- One design serves two places in a pump's terminal box: the upper piece carries both 115 V, 3 A terminals, the lower one guides the heater leads up to them. 800 a year.
- Each sits on an upright earthed steel face at 200 to 230 °C, held by an M5 stud. The studs stand 14 mm apart, one above the other. Each has a foot flange 6.5 mm across and 0.8 mm high.
- Measured from its stud, a 3.5 mm locating hole in the 1.5 mm steel lies 16.25 mm left and 3.5 mm up. There is room for 27.4 mm to the left and 6.4 mm to the right.
- The metal cover's inside is 18 mm from the steel face. It seats on the upper stud's nut (4.7 mm, over a 0.5 mm washer).
- Terminal: M3 × 8 hexagon screw (head 5.5 × 2 mm), 1.5 mm nut, two 0.7 mm lugs, 0.5 mm washer 7 mm across, 2.4 mm nut.
- Live metal stays 3 mm from the steel face and 5 mm from the cover's front wall.

Mains terminals on steel at 230 °C need an insulator that neither softens nor chars, so this is steatite, pressed and fired. Every hole, well and lane opens along the pressing direction, and there are no threads. Both places share one die.

The height is what the cover leaves: 18 − 4.7 − 0.5 = 12.8 mm. The width of 13.6 mm leaves 0.4 mm between the two pieces.

The screw heads lie in hexagon wells, 5.7 mm across flats, which stop them turning. The wells are 5 mm deep, so a 2 mm head stays 3 mm from the steel. The screw then ends at 5 + 8 = 13 mm, 5 mm short of the cover.

Each pole has its own lane, 8.5 mm wide, with a 1.5 mm rib between them. The lane floor is at 7 mm, so the nuts and lugs finish level with the ribs. The lanes run straight through, and the leads rise along them in the lower piece.

A 3 mm pip keeps the block from turning on its single stud. A 7 mm well, 1.6 mm deep, clears the stud's flange.

The model, in CadQuery:

```python
"""Insulator. The upper one carries both posts; the lower one guides the heater's leads and lugs up to them.

Drawn lying on its back: the steel face is at Z = 0 and Z points out from it, X points up and Y to the left.
The stud's axis is at X = 0, Y = -10.5.
"""

import math

import cadquery as cq

THIN = 1
EDGE = 0.5  # chamfer round the front face
M3_CLEAR = 3.4
M5_CLEAR = 5.5
M5_NUT = 4.7
WAVE_WASHER = 0.5
WEB_X = -48.5
BOX_X = -67.5
MID_STUD = (-10.5, 36)
CERAMIC_L, CERAMIC_W, CERAMIC_Y, CERAMIC_CORNER = 32, 13.6, 0.5, 2
STUD_WELL = 7
STUD_SUNK = 1.6
LANES, LANE_W, LANE_FLOOR, POST_DROP = (0.75, 10.75), 8.5, 7, 2  # each pole lies between ceramic ribs, 5 under the cover
POST_WELL = 5.7
POST_SUNK = 5
PIP_Y = sum(LANES) / 2
PIP_RISE = 3.5
PIP_D = 3
PIP_H = 1.2
COVER_OUT = WEB_X - BOX_X
SPACER_L = COVER_OUT - THIN
CERAMIC_T = SPACER_L - M5_NUT - WAVE_WASHER  # the cover seats on the upper insulator's nut

posts = [(-POST_DROP, y) for y in LANES]

result = (
    cq.Workplane("XY")
    .center(0, CERAMIC_Y)
    .rect(CERAMIC_W, CERAMIC_L)
    .extrude(CERAMIC_T)
    .edges("|Z and <Y")
    .fillet(CERAMIC_CORNER)
    .faces(">Z")
    .edges()
    .chamfer(EDGE)
    .copyWorkplane(cq.Workplane("XY"))
    .moveTo(0, MID_STUD[0])
    .circle(M5_CLEAR / 2)
    .cutBlind(CERAMIC_T)
    .moveTo(0, MID_STUD[0])
    .circle(STUD_WELL / 2)
    .cutBlind(STUD_SUNK)
    .moveTo(PIP_RISE, PIP_Y)
    .circle(PIP_D / 2)
    .extrude(-PIP_H)
    .pushPoints(posts)
    .circle(M3_CLEAR / 2)
    .cutBlind(CERAMIC_T)
    .pushPoints(posts)
    .polygon(6, POST_WELL / math.cos(math.pi / 6))
    .cutBlind(POST_SUNK)
    .copyWorkplane(cq.Workplane("XY", origin=(0, 0, LANE_FLOOR)))
    .pushPoints([(0, y) for y in LANES])
    .rect(CERAMIC_W, LANE_W)
    .cutBlind(CERAMIC_T)
)
```
